This part is the underside of a toy's hand-held remote, 100,000 a year. Measure from the centre of its joint with the cover, z = 0. The cover's edge, mirrored in x, runs through (38, -43.5), (42, -46.5), (63, -46.5), (74, -36), (66, -4), (69, 2), (68.5, 32), (58, 44.5), (41, 44.5), (38, 42), and has 2.2 mm screws at (±62, -36.5) and (±59.5, 31). The cover's bosses for them end at z -2, and its tongue, which lies 1.5 to 2.5 mm inside the edge, at z -1.2. A key board of 104 x 66 x 1.2 mm lies on z = 0, with 2 mm holes at (±47, 28) and (±48, -8). Below it two AA cells lie along x, axes at y 10.6 and 25.4, z -8.9, with 1 mm contact legs rising at (±28.2, 7.2) and (±28.2, 28.9). A 78 x 35 mm door centred on y 18 closes under them, with 2.2 x 9.5 mm screws at x ±34.5, in bosses that end at z -14. A 3 mm infrared lamp looks out at +y. Children press hard on the keys and drop the remote 850 mm.

The shell must carry a board, house two cells and survive falls, so I mould it in ABS with 2 mm walls.

The cells need depth only at the far end. The back therefore slopes by 7°: the belly is 12 mm deep at y -34 and 21 mm at y 40, which keeps the near end thin in the hands.

The battery bay, 57 x 31 mm, opens straight down, so the mould's cavity forms it without a slide. Its roof is 1.5 mm thick and ends at z = 0 under the board. Holes of 0.95 mm in it grip the contact legs. But the legs reach x ±28.7, 0.2 mm past the bay's ends at ±28.5, so plain end walls would stop them just below the roof. Each end therefore has a groove under each of its holes, 1.2 mm wide and 0.3 mm deep, from the roof down to the open side; 1.1 mm of wall stays behind it.

Four 1.85 mm pegs locate the board, and a cross rib at y -20 backs it under the near keys. The cover's screws sink into wells from below. The rim has a rebate for the cover's tongue, and half a seat for the lamp lies in the joint. A shelf round the bay takes the door, with blind screw holes beyond the bay's ends.

The model, in CadQuery:

```python
"""Remote bottom."""

import math
import cadquery as cq


def pairs(*places):
    """Each place and its mirror image."""
    return tuple((hand * u, *rest) for u, *rest in places for hand in ((1, -1) if u else (1,)))


WALL = 2
RIB = 1.2
RIB_DRAFT = 0.6
BOSS_DRAFT = 0.8
TIGHT = 0.05  # a contact leg's hole is narrower than the leg by so much
LIP_HEIGHT = 1.2
LIP_PLAY = 0.12
SCREW_D, SCREW_HEAD, SCREW_PILOT, SCREW_BOSS, SEAT = 2.2, 4.2, 1.7, 4.2, 1.6
CASE_WALL = 1.4
REMOTE_SLOPE = 7
REMOTE_DEPTH = 16.5
REMOTE = ((38, -43.5), (42, -46.5), (63, -46.5, 3), (74, -36, 3), (66, -4), (69, 2, 3), (68.5, 32, 3), (58, 44.5, 3), (41, 44.5), (38, 42))
REMOTE_RIM, REMOTE_LIP, REMOTE_BELLY = 6, 1.5, ((50, -34, 6), (55, -12, 6), (55, 41, 6))
REMOTE_SCREWS, REMOTE_BOARD, REMOTE_BOARD_HOLES = pairs((62, -36.5, -2), (59.5, 31, -2)), (104, 66, 1.2), pairs((47, 28), (48, -8))
AA_D = 14.3
BAY = (57, 31)
BAY_Y = 18
BAY_ROOF = -1.5
DOOR = (78, 35)
DOOR_WALL = 1.4
DOOR_SINK = 0.4
DOOR_SCREWS = pairs((34.5, BAY_Y, -14))
DOOR_SCREW_LENGTH = 9.5
DOOR_SCREW_NECK = 5.6
CONTACT_LEG = 3.4
LEG_GROOVE = 1.2  # the square room in which a contact's leg rises; it lies 0.3 deep in the bay's end wall


def tan(degrees):
    return math.tan(math.radians(degrees))


def rectangle(u0, u1, v0, v1, radius=0):
    return [(u, v, radius) for u, v in ((u0, v0), (u1, v0), (u1, v1), (u0, v1))]


def both_sides(corners):
    """An outline from its +u half."""
    return [*corners, *((-u, *rest) for u, *rest in reversed(corners) if u)]


def outline(corners, level, inset=0.0):
    """A closed wire through corners (u, v) or (u, v, radius), drawn in by inset."""
    spots = [cq.Vector(c[0], c[1], level) for c in corners]
    turn = math.copysign(1, sum(a.cross(b).z for a, b in zip(spots, spots[1:] + spots[:1])))
    ends = []
    for k, (spot, corner) in enumerate(zip(spots, corners)):
        into = (spot - spots[k - 1]).normalized()
        out = (spots[(k + 1) % len(spots)] - spot).normalized()
        spot = spot + cq.Vector(-into.y - out.y, into.x + out.x, 0) * (turn * inset / (1 + into.dot(out)))
        bend = math.atan2(into.cross(out).z, into.dot(out))
        if len(corner) > 2 and corner[2]:
            radius = max(corner[2] - inset * math.copysign(1, bend * turn), 0.2)
            reach = radius * math.tan(abs(bend) / 2)
            middle = spot + (out - into).normalized() * (radius / math.cos(bend / 2) - radius)
            ends.append([spot - into * reach, middle, spot + out * reach])
        else:
            ends.append([spot])
    edges = []
    for group, following in zip(ends, ends[1:] + ends[:1]):
        if len(group) > 1:
            edges.append(cq.Edge.makeThreePointArc(*group))
        edges.append(cq.Edge.makeLine(group[-1], following[0]))
    return cq.Wire.assembleEdges(edges)


def prism(corners, start, end, draft=0.0, inset=0.0):
    """An outline drawn out along z, narrowing by the draft toward end; it has its stated size at start."""
    base = outline(corners, start, inset)
    if not draft:
        return cq.Workplane(obj=cq.Solid.extrudeLinear(base, [], cq.Vector(0, 0, end - start)))
    tip = outline(corners, end, inset + abs(end - start) * tan(draft))
    return cq.Workplane(obj=cq.Solid.makeLoft([base, tip], True))


def turned(profile, at):
    """A profile of (radius, level), revolved about the upright axis through at."""
    return (
        cq.Workplane("XZ")
        .polyline([(0, profile[0][1]), *profile, (0, profile[-1][1])])
        .close()
        .revolve(360, (0, 0, 0), (0, 1, 0))
        .rotate((0, 0, 0), (0, 0, 1), 37)
        .translate((at[0], at[1], 0))
    )


def rod(diameter, at, start, end, draft=0.0):
    """A cylinder, or a cone that narrows toward end."""
    return turned([(diameter / 2, start), (diameter / 2 - abs(end - start) * tan(draft), end)], at)


def rib(u0, u1, v0, v1):
    """A drafted rib, from the parting down into the back."""
    return prism(rectangle(u0, u1, v0, v1), 0, -60, -RIB_DRAFT)


def back_plane(inset):
    """All that lies behind the remote's sloping back, or behind a plane so far inside it."""
    return (
        cq.Workplane("XY")
        .rect(1000, 1000)
        .extrude(-500)
        .rotate((0, 0, 0), (1, 0, 0), -REMOTE_SLOPE)
        .translate((0, 0, inset - REMOTE_DEPTH))
    )


CELLS_Y = tuple(BAY_Y + side * (AA_D / 2 + 0.3) for side in (-1, 1))
CONTACT_X = BAY[0] / 2 - 0.3
CONTACT_LEGS = tuple((side * CONTACT_X, y + row * CONTACT_LEG) for y, row in zip(CELLS_Y, (-1, 1)) for side in (-1, 1))
IR_LAMP_Y = REMOTE[-1][1] - WALL - 0.9


def bay(grown, top):
    corners = rectangle(-BAY[0] / 2, BAY[0] / 2, BAY_Y - BAY[1] / 2, BAY_Y + BAY[1] / 2, 1)
    return prism(corners, top, -30, -RIB_DRAFT, -grown)


def door(grown, depth):
    """The door's room, grown all round, from so deep inside the back outward."""
    return (
        cq.Workplane("XY", origin=(0, BAY_Y, 0))
        .rect(DOOR[0] + 2 * grown, DOOR[1] + 2 * grown)
        .extrude(-30)
        .edges("|Z")
        .fillet(3)
        .intersect(back_plane(depth))
    )


shape, belly = both_sides(REMOTE), both_sides(REMOTE_BELLY)
tip, thread, pilot = DOOR_SCREW_LENGTH - SEAT, DOOR_SCREW_NECK - SEAT, SCREW_PILOT / 2
head_bore = SCREW_HEAD + 0.5
peg_radius = 1.85 / 2
post_radius = peg_radius + 1

# what stands inside the shell
inside = (
    cq.Workplane("XY")
    .add(bay(CASE_WALL, 0))
    .add(door(1.5, DOOR_SINK + DOOR_WALL + 1.6))
    .add(rib(-44, 44, -20.4, -20.4 + RIB))
    .add(rib(44, 44 + RIB, 8, 23))
    .add(rib(-44 - RIB, -44, 8, 23))
    .add(rib(-RIB / 2, RIB / 2, IR_LAMP_Y - 1.5, REMOTE[-1][1] - WALL + 0.1))
)
for *at, level in REMOTE_SCREWS:
    inside.add(rod(head_bore + 2.4, at, level, level - 60, -BOSS_DRAFT))
for *at, level in DOOR_SCREWS:
    inside.add(rod(10.2, at, level + 1.6, -30, -1))
    inside.add(rod(SCREW_BOSS + 0.4, at, level + tip + 1.8, -30, -1))
for at in REMOTE_BOARD_HOLES:
    inside.add(rod(2 * post_radius, at, 0, -60, -BOSS_DRAFT))

# what is sunk into the back
bores = cq.Workplane("XY").add(bay(0, BAY_ROOF)).add(door(0.15, DOOR_SINK + DOOR_WALL))
for *at, level in REMOTE_SCREWS:
    bores.add(rod(head_bore, at, level - SEAT, level - 60, -BOSS_DRAFT))
for x, y in CONTACT_LEGS:
    groove = rectangle(x - LEG_GROOVE / 2, x + LEG_GROOVE / 2, y - LEG_GROOVE / 2, y + LEG_GROOVE / 2)
    bores.add(prism(groove, BAY_ROOF, -30, -RIB_DRAFT))
for *at, level in DOOR_SCREWS:
    bores.add(turned([(pilot, level + tip + 0.7), (pilot, level + thread), (1.2, level + thread - 0.4), (1.25, level), (3.7, level), (4.2, -30)], at))

# the room for a 3 mm LED and its flange, in the seam of two shells
lamp = cq.Workplane("ZX", origin=(0, IR_LAMP_Y - 0.05, 0))
lamp_seat = lamp.circle(2).extrude(1.1).union(lamp.circle(1.53).extrude(9.05))

holes = cq.Workplane("XY").add(lamp_seat)
for *at, level in REMOTE_SCREWS:
    holes.add(rod(SCREW_D + 0.3, at, level + 0.3, level - SEAT - 0.3))
for at in CONTACT_LEGS:
    holes.add(rod(1 - TIGHT, at, 0.5, BAY_ROOF - 0.1))

lip = prism(shape, 0, -LIP_HEIGHT - 0.2, 1.5, REMOTE_LIP - LIP_PLAY).cut(prism(shape, 0, -2, 0, WALL + 0.4))

pegs = cq.Workplane("XY")
for at in REMOTE_BOARD_HOLES:
    pegs.add(turned([(peg_radius - 0.3, REMOTE_BOARD[2]), (peg_radius, REMOTE_BOARD[2] - 0.5), (peg_radius, 0)], at))

rim = [outline(shape, z, inset) for z, inset in ((0, 0), (WALL - REMOTE_RIM, 0.1), (-REMOTE_RIM, 1.4))]
outside = (
    cq.Workplane(obj=cq.Solid.makeLoft(rim, True))
    .union(prism(belly, -3, -25, 3))
    .cut(back_plane(0))
    .cut(bores)
)

hollow = (
    prism(shape, 0, WALL - REMOTE_RIM, 3, WALL)
    .union(prism(belly, -3, -25, 3, WALL))
    .cut(back_plane(WALL))
    .cut(inside)
)

result = outside.cut(hollow).cut(holes).cut(lip).union(pegs)
```
